This plate closes the top of a palletizing robot's hollow steel column and carries its chain hoist. Datum: the column's turning axis; x to the right, y to the back.

- The column's outline is x ±230, y -170 to 200, with its back corners rounded. Nothing may overhang it.
- Gearbox: four M10 screws at x ±59, y -94 and 58.
- Two bearing supports, 50 x 170 mm, stand centred at x ±175, y -18.
- Two chains pass through at x ±105. Their strands are at y -103 and 64, each 29 mm wide and 24 deep.
- A dust bellows hangs from four M5 screws at x ±72 and ±135, y -130.
- Hoisting pulls down with up to 7.5 kN.
- The whole 900 kg machine is craned from here by four M20 eyes; one may see 5.2 kN. The eyes come out afterwards.
- 120 a year.

The gearbox and the eyes screw in from above, so the plate has to be thick enough to hold threads without nuts inside the column. At 19.05 mm it gives an M20 lifting eye 0.95 of its diameter in thread, and the M10 gearbox screws nearly twice theirs.

S235 welds to the column's sides and back, and to the two bearing supports. One laser cut makes the outline and the slots. The twelve holes for tapping are drilled, 17.5 mm for M20, 8.5 mm for M10 and 4.2 mm for M5, as a laser can't cut the smallest cleanly through 19 mm. The outline follows the column exactly, with 16 mm radii at the back where the wall is folded.

The eyes sit at x ±180, y ±148, near the corners, within 50 mm of the side walls that take the pull. Four chain slots of 42 x 36 mm leave over 6 mm at each side of the chain and at least 4 mm front and back, enough for the back strand's slight slope. The metal between the slots stays whole under the gearbox. The plate is painted with the column.

The model, in build123d:

```python
"""Top plate."""

import math
from build123d import *

T6 = 6.35
T19 = 19.05


def grid(xs, ys):
    return [(x, y) for x in xs for y in ys]


def both(size):
    return -size, size


COLUMN_W = 460
FRONT_Y = -170
BACK_Y = 200
SHELL_BEND = 10
LIFTING_THREAD, LIFTING_HOLES = 20, grid(both(180), both(148))  # coarse thread; each eye screws in past a bearing support and its bearing; plugged afterwards
SHAFT_Y = -18
GEARBOX_SCREWS = grid(both(59), both(76))
CHAIN_X = 105
CHAIN_PITCH = 25.4
SPROCKET_TEETH = 21
IDLER_TEETH = 13
SPROCKET_R, IDLER_R = (CHAIN_PITCH / 2 / math.sin(math.pi / n) for n in (SPROCKET_TEETH, IDLER_TEETH))
CHAIN_Y = SHAFT_Y - SPROCKET_R
CHAIN_SLOT, CHAIN_SLOTS = (42, 36), grid(both(CHAIN_X), (CHAIN_Y, SHAFT_Y + SPROCKET_R - 2))
END_STRIP_Y = -130
END_STRIP_X = (-135, -72, 72, 135)
END_STRIP_HOLES = grid(END_STRIP_X, [END_STRIP_Y])
CUT = Mode.SUBTRACT


def holes(d, at):
    with Locations(*at):
        Circle(d / 2, mode=CUT)


def windows(size, radius, at):
    with Locations(*at):
        RectangleRounded(*size, radius, mode=CUT)


def outline(*corners):
    """A polygon as a sketch; a third number rounds that corner."""
    area = sum(a[0] * b[1] - b[0] * a[1] for a, b in zip(corners, corners[1:] + corners[:1]))
    with BuildSketch(mode=Mode.PRIVATE) as sketch:
        Polygon(*[c[:2] for c in (corners if area > 0 else corners[::-1])], align=None)
        for corner in corners:
            if len(corner) > 2:
                fillet(sketch.vertices().sort_by_distance((*corner[:2], 0))[0], corner[2])
    return sketch.sketch


GEARBOX_HOLES = [(x, SHAFT_Y + y) for x, y in GEARBOX_SCREWS]

x, corner = COLUMN_W / 2, SHELL_BEND + T6
with BuildPart() as part:
    with BuildSketch():
        add(outline((-x, FRONT_Y), (x, FRONT_Y), (x, BACK_Y, corner), (-x, BACK_Y, corner)))
        windows(CHAIN_SLOT, 6, CHAIN_SLOTS)
        holes(10, GEARBOX_HOLES)
        holes(LIFTING_THREAD, LIFTING_HOLES)
        holes(5, END_STRIP_HOLES)
    extrude(amount=T19)

result = part.part
```
